- Keeps a lithium pouch cell from rattling in a toy quadcopter that is tossed and dropped from 1.5 m.
- Datum: the cell's upper face, 25 × 20 mm; its two long edges are rounded by 1.5 mm.
- A circuit board lies 2.1 mm above that face. Its underside is bare over the cell.
- The cell weighs 6.5 g. It may swell a little with age and must not be pressed at single points.
- The piece is placed by hand before the board goes in, and must stay put meanwhile.
- 200,000 a year.

The pad has to press gently, everywhere, and still give way when the cell swells. Soft foam does that; a moulded rib would load the pouch along a line.

The foam is 3 mm thick in a gap of 2.1 mm, so it is squeezed by 0.9 mm, or 30%. That holds the cell down without play and leaves the foam room to shrink further as the pouch grows.

It measures 23 × 18 mm. That covers the 17 mm flat between the rounded edges and stops 1 mm short of the cell's outline all round, so a pad set slightly askew doesn't hang over. The corners have a 0.5 mm radius.

The foam comes as tape with adhesive on one side and is cut on a steel-rule die. The adhesive goes on the cell and keeps the pad in place until the board closes over it.

The part in CadQuery (millimetres):

```python
"""Foam pad."""

import cadquery as cq

PAD = (23, 18, 3)  # covers the pouch's flat across its width, and stops 1 mm short of each end

result = (
    cq.Workplane("XY")
    .rect(PAD[0], PAD[1])
    .extrude(PAD[2])
    .edges("|Z")
    .fillet(0.5)
)
```
